The still half of a leg joint; 18 a year. Datum: underside centre, z along the joint's axis.

- Below: a 90 mm face, screwed on a 72 mm circle at 57°, 180°, 303° from +x. It is open up to 60 mm across, with a notch 20 mm wide out to x = 43.
- Motor fork: 20 mm wide, back at x = 27, lowest face z = 8. M3 threads at y = ±5, z = 20.5 and 50.5; lead-tie holes at y = ±5, z = 30.5 and 40.5. Screw sleeves: 5.2 mm body, 7 mm overall length, flange 7 × 2 mm; their length under the flange is turned to suit the seats measured on the first print.
- Above: a tube turns ±90°, rim at z = 6.5, free inside to radius 40 at the rim, narrowing to 35 at z = 70. On its thick side, which faces -x at mid-travel, it is free only to radius 33 at the rim.
- At either end of travel the motor and its screw heads fill x = -10 to 10 above z = 10.8.
- A loose wear ring, 81.6/89.4 × 2.5 mm, must end 0.5 mm under the rim.
- The motor's lead drops through the middle; two 4 mm flat leads pass behind the fork.

Tilt is 4 N m, at 50 °C.

Four newton metres of tilt come down one side of the plate, so plate and post are one solid PETG print, made flat with the post upright. PETG also stands the 50 °C.

The post backs the fork from x = 27 to 36.5 at its root and rises to z = 61.5. A slot 20.6 mm wide locates the fork, with a ledge at z = 8. Wide gussets carry the tilt into the plate. Their edge follows a curve that stays low near the axis, under the motor at the ends of its travel. They run on as a rib round the lead opening, up to z = 9.5, so that the flat layers do not peel apart where the gussets end.

The plate is 5.5 mm thick, with a rebate 2 mm deep round an 81 mm spigot. The wear ring's top then lies at z = 6.0.

A keyhole, 38 mm across, passes the motor's lead. A duct 4.5 mm wide and 3 mm deep behind the fork takes the other two. Countersunk heads centre the plate.

CAD program (build123d, mm):

```python
"""Yoke. The comments call the motor fork the horn bracket."""

import math
from build123d import *

TUBE_D = 90
NOTCH_W = 20
NOTCH_R = 3
PAD_X = 44
AXLE_Z = 29  # from the tube's rim to the middle of the motor and its fork
PLATE_CIRCLE = 72
PLATE_ANGLES = (57, 180, 303)  # two stand 3 degrees off the thirds, so that a plate goes on one way only
GAP = 1  # rim to plate
SLIP = 0.3  # a side, where sheet metal slides into a print
RING_T = 5.5
HEAD_SUNK = 0.5
KEYHOLE_D, KEYHOLE_REACH = 38, 30
RIB_D, RIB_TOP = 63, 9.5  # inside the tube the gussets run on round the keyhole: a flat print would peel
DUCT_W, DUCT_DEPTH = 4.5, 3  # behind the horn bracket, for the leads of the joints further out
POST_TOP, POST_X_ROOT, POST_X_TOP, POST_HALF_W, POST_R = 61.5, 36.5, 32.5, 12, 2
POST_BLEND, POST_BEVEL = 1.5, 1.5  # at the root and the top of its back
GUSSET_X, GUSSET_HALF_W = 5, 27
GUSSET, GUSSET_TOP = ((10.5, 9.5), (13.5, 15.5), (16, 23.5), (21, 34.5), (25, 44.5)), 52.5  # x and z along its edge
POST_ROWS, POST_SPARE_ROWS, POST_COLUMN = 15, 5, 5  # holes, from the middle of the bracket's web
SPARE_HOLE_D = 2.8
THRUST_SUNK = 2
THRUST_SPIGOT_D = 81
SLEEVE_D = 5.2
SLEEVE_FLANGE_D = 7
SLEEVE_FLANGE_T = 2
SLEEVE_PLAY, SLEEVE_NIP = 0.2, 0.02  # in its hole; by which its flange presses the print when it is home
HORN_SPAN = 51
BRACKET_W, HORN_SHEET = 20, 2
HORN_WEB_X = 27  # outside of the horn bracket's web
CASE_WEB_X = 37
M3_CLEAR = 3.4
CSK_D = 6.2
TUBE_R = TUBE_D / 2
YOKE_AXLE_Z = RING_T + GAP + AXLE_Z
DUCT_X = HORN_WEB_X + DUCT_DEPTH
SLEEVE_L = PAD_X - CASE_WEB_X
POST_SEAT_X = HORN_WEB_X + SLEEVE_L
SLEEVE_SEAT = ((SLEEVE_D + SLEEVE_PLAY) / 2, (SLEEVE_FLANGE_D + SLEEVE_PLAY) / 2, SLEEVE_FLANGE_T - SLEEVE_NIP, SLEEVE_L + 1)  # radii and depths
PLATE_HOLES = [(PLATE_CIRCLE / 2 * math.cos(math.radians(a)), PLATE_CIRCLE / 2 * math.sin(math.radians(a))) for a in PLATE_ANGLES]
POST_HOLES = [(y, z) for y in (-POST_COLUMN, POST_COLUMN) for z in (-POST_ROWS, POST_ROWS)]
SPARE_HOLES = [(y, z) for z in (-POST_SPARE_ROWS, POST_SPARE_ROWS) for y in (-POST_COLUMN, POST_COLUMN)]  # the lower two take the lead's tie
UP = (Align.CENTER, Align.CENTER, Align.MIN)


def keyhole(d, reach):
    """A round opening with a notch for the leads, which ends at x = reach."""
    with BuildSketch() as opening:
        Circle(d / 2)
        with Locations((reach / 2, 0)):
            SlotOverall(abs(reach), NOTCH_W)
        fillet([v for v in opening.vertices() if v.Y and math.isclose(math.hypot(v.X, v.Y), d / 2) and v.X * reach > 0], NOTCH_R)
    return opening.sketch


with BuildPart() as post:
    with BuildSketch(Plane.XZ):
        with BuildLine():
            Polyline((HORN_WEB_X, GUSSET_TOP), (HORN_WEB_X, POST_TOP), (POST_X_TOP, POST_TOP), (POST_X_ROOT, RING_T), (GUSSET_X, RING_T))
            Spline((GUSSET_X, RING_T), *GUSSET, (HORN_WEB_X, GUSSET_TOP))
        make_face()
    extrude(amount=GUSSET_HALF_W, both=True)
    with BuildSketch():
        Polygon((GUSSET_X, -GUSSET_HALF_W), (POST_X_ROOT, -POST_HALF_W), (POST_X_ROOT, POST_HALF_W), (GUSSET_X, GUSSET_HALF_W), align=None)
    extrude(amount=POST_TOP, mode=Mode.INTERSECT)
    fillet([e for e in post.edges() if e.center().X > POST_X_TOP and e.length > GUSSET_TOP], POST_R)
    chamfer(post.edges().group_by(Axis.Z)[-1].sort_by(Axis.X)[-1], POST_BEVEL)
    Cylinder(RIB_D / 2, RIB_TOP, align=UP)
    with Locations((HORN_WEB_X, 0, YOKE_AXLE_Z - HORN_SPAN / 2 - HORN_SHEET)):  # the horn bracket's slot and ledge
        Box(HORN_WEB_X, BRACKET_W + 2 * SLIP, POST_TOP, align=(Align.MAX, Align.CENTER, Align.MIN), mode=Mode.SUBTRACT)
with BuildPart() as yoke:
    Cylinder(TUBE_R, RING_T - THRUST_SUNK, align=UP)
    Cylinder(THRUST_SPIGOT_D / 2, RING_T, align=UP)
    chamfer(yoke.edges().sort_by(Axis.Z)[-1], SLIP)
    add(post.part)
    fillet(yoke.edges().filter_by(GeomType.LINE).filter_by_position(Axis.Z, RING_T, RING_T).sort_by(Axis.X)[-1], POST_BLEND)
    extrude(keyhole(KEYHOLE_D, -KEYHOLE_REACH), amount=POST_TOP, mode=Mode.SUBTRACT)
    Box(DUCT_X, DUCT_W, POST_TOP, align=(Align.MIN, Align.CENTER, Align.MIN), mode=Mode.SUBTRACT)
    with Locations(*[(x, y, RING_T - HEAD_SUNK) for x, y in PLATE_HOLES]):
        CounterSinkHole(M3_CLEAR / 2, CSK_D / 2, RING_T, 90)
        Cylinder(CSK_D / 2, HEAD_SUNK, align=UP, mode=Mode.SUBTRACT)
    with Locations(Plane.YZ.offset(POST_SEAT_X)):
        with Locations(*[(y, YOKE_AXLE_Z + z) for y, z in POST_HOLES]):  # heads outside, for a straight driver
            CounterBoreHole(*SLEEVE_SEAT)
            Cylinder(SLEEVE_SEAT[1], POST_X_ROOT - POST_SEAT_X, align=UP, mode=Mode.SUBTRACT)
    with Locations(*[(DUCT_X, 0, YOKE_AXLE_Z + z) for z in (-POST_ROWS, POST_ROWS)]):  # here the sleeves are the duct's walls
        Box(DUCT_DEPTH, 2 * POST_COLUMN, DUCT_W, align=(Align.MAX, Align.CENTER, Align.CENTER), mode=Mode.SUBTRACT)
    with Locations(Plane.YZ.offset(POST_X_ROOT)):
        with Locations(*[(y, YOKE_AXLE_Z + z) for y, z in SPARE_HOLES]):
            Hole(SPARE_HOLE_D / 2, POST_X_ROOT - HORN_WEB_X + 1)

result = yoke.part
```
